The top and rear of a rectifier's case, 319 long, 106 wide and 41 high, are to be closed by one piece, 100,000 times a year. With x from the front, y from the centre and z from the underside, in mm, it lies on side walls tapped M2.5 at x 37, 145, 189 and 300.5, y ±49, and nothing may stand above z 41 there; a fan fills x 2.8 to 30.8, y 6 to 46 and reaches z 41.25. Four earthing springs, 9.4 wide and 0.15 thick, must be held from inside and rise through it just behind x 45 and 273.5 at y ±30, each with a 3.4 x 4.2 eye in its root, while the rear has to pass 5.1 l/s of indoor air, keep out a 12 mm finger and clear shelf sockets up to z 13 from y 8 to 35 on both sides.

Galvanised steel DX51D, 0.91 thick, gives an earthed skin that a progressive die can pierce, countersink and bend. The roof turns down at the rear with a radius of 1 and ends at z 11.

The fan is taller than the room under the sheet, so it gets a window with 0.5 of play at its sides.

Eighteen rear windows, 14 wide at a pitch of 17, open about 1,730 mm². That makes 5.1 l/s pass at 2.9 m/s. The tallest is 8.3, too low for the finger. The top row runs on through the bend, so no hole edge lies close beside it. Two notches clear the shelf's sockets.

Each spring rises through an 18 x 10 window. From the window's front edge a 2.8 wide tab goes down through the spring's eye and folds under its root, leaving just the 0.15 that the strip needs.

The screws sink into 120 degree seats, only 0.55 deep, which leaves metal below the cone.

CAD program (CadQuery, mm):

```python
"""Cover."""

import math

import cadquery as cq

SIDES = (1, -1)
LENGTH = 319
HEIGHT = 41
SHEET, BEND_R, COVER_W = 0.91, 1, 105
ROOF = HEIGHT - SHEET
STATIONS, COVER_SCREW_Y = (37, 145, 189, 300.5), 49
SINK_D = 5
SINK_ANGLE = 120
SUNK_HOLE_D = 3.1
COVER_SCREWS = [(x, side * COVER_SCREW_Y) for x in STATIONS for side in SIDES]
COVER_SECTION = [(0, ROOF), (0, HEIGHT), (LENGTH, HEIGHT), (LENGTH, 11), (LENGTH - SHEET, 11), (LENGTH - SHEET, ROOF)]
FAN_WINDOW = [(2, 5.5), (32.8, 5.5), (32.8, 12), (31.4, 13.5), (31.4, 46.5), (2, 46.5)]
VENT_W, VENT_PITCH, VENT_R = 14, 17, 0.8
VENT_YS = [(i - 2.5) * VENT_PITCH for i in range(6)]
VENT_TOP_ROW, VENT_MIDDLE_ROW = 32.7, (23.5, 30.4)
NOTCH = [(6.5, 10), (7.5, 13.6), (35.5, 13.6), (36.5, 10)]
LOW_VENTS = [[(1.5, 14), (4, 14), (6, 16), (15.5, 16), (15.5, 21.2), (1.5, 21.2)],
             [(18.5, 16), (32.5, 16), (32.5, 21.2), (18.5, 21.2)],
             [(35.5, 16), (37.5, 16), (39.5, 14), (49.5, 14), (49.5, 21.2), (35.5, 21.2)]]
CLIP_AT = [(x, y) for x in (45, 273.5) for y in (30, -30)]
CLIP_WINDOW = (18, 10)
TONGUE = (1.2, 8)
TAB_W = 2.8
CLIP_T = 0.15
TAB_Z = -1.5 * SHEET - CLIP_T
TAB_PATH = [(0, -SHEET / 2), (2, -SHEET / 2), (3.9, TAB_Z), (6.5, TAB_Z)]  # set under the clip's root


def bend(strip, inside, outside):
    """Round a sharp bend of a strip, from its inside and outside corners in XZ."""
    for (x, z), radius in ((inside, BEND_R), (outside, BEND_R + SHEET)):
        strip = strip.edges(cq.selectors.NearestToPointSelector((x, 0, z))).fillet(radius)
    return strip


def span(u0, u1, v0, v1):
    return [(u0, v0), (u1, v0), (u1, v1), (u0, v1)]


def both_sides(corners):
    return [corners, [(-u, v) for u, v in corners]]


# bent sheet
cover = cq.Workplane("XZ").polyline(COVER_SECTION).close().extrude(COVER_W / 2, both=True)
cover = bend(cover, (LENGTH - SHEET, ROOF), (LENGTH, HEIGHT))

# vents and notches in the end wall
openings = []
for y in VENT_YS:
    openings.append(span(y - VENT_W / 2, y + VENT_W / 2, VENT_TOP_ROW, HEIGHT + 1))
    openings.append(span(y - VENT_W / 2, y + VENT_W / 2, *VENT_MIDDLE_ROW))
for corners in (*LOW_VENTS, NOTCH):
    openings.extend(both_sides(corners))

vents = cq.Workplane("YZ", origin=(LENGTH, 0, 0))
for corners in openings:
    vents = vents.polyline(corners).close()
vents = vents.extrude(-SHEET - BEND_R).edges("|X").fillet(VENT_R)
cover = cover.cut(vents)

# windows in the roof
roof = cq.Workplane("XY", origin=(0, 0, ROOF))
fan_window = roof.polyline(FAN_WINDOW).close().extrude(SHEET).edges("|Z").fillet(0.5)
clip_windows = roof.pushPoints(CLIP_AT).box(*CLIP_WINDOW, SHEET, centered=(False, True, False))
cover = cover.cut(fan_window).cut(clip_windows)

# clips: a tongue with a narrow joggled tab
tongues = roof.pushPoints(CLIP_AT).box(*TONGUE, SHEET, centered=(False, True, False))
cover = cover.union(tongues)

start, upper, lower, end = TAB_PATH
slope = math.atan2(upper[1] - lower[1], lower[0] - upper[0])
miter = SHEET / 2 * math.tan(slope / 2)
top = [(start[0], start[1] + SHEET / 2), (upper[0] + miter, upper[1] + SHEET / 2),
       (lower[0] + miter, lower[1] + SHEET / 2), (end[0], end[1] + SHEET / 2)]
bottom = [(start[0], start[1] - SHEET / 2), (upper[0] - miter, upper[1] - SHEET / 2),
          (lower[0] - miter, lower[1] - SHEET / 2), (end[0], end[1] - SHEET / 2)]
tab = cq.Workplane("XZ").polyline(top + bottom[::-1]).close().extrude(TAB_W / 2, both=True)
tab = bend(tab, bottom[1], top[1])
tab = bend(tab, top[2], bottom[2])
for x, y in CLIP_AT:
    cover = cover.union(tab.translate((x, y, HEIGHT)))

# countersunk screw holes
cover = (
    cover.copyWorkplane(cq.Workplane("XY", origin=(0, 0, HEIGHT)))
    .pushPoints(COVER_SCREWS)
    .cskHole(SUNK_HOLE_D, SINK_D, SINK_ANGLE)
)

result = cover
```
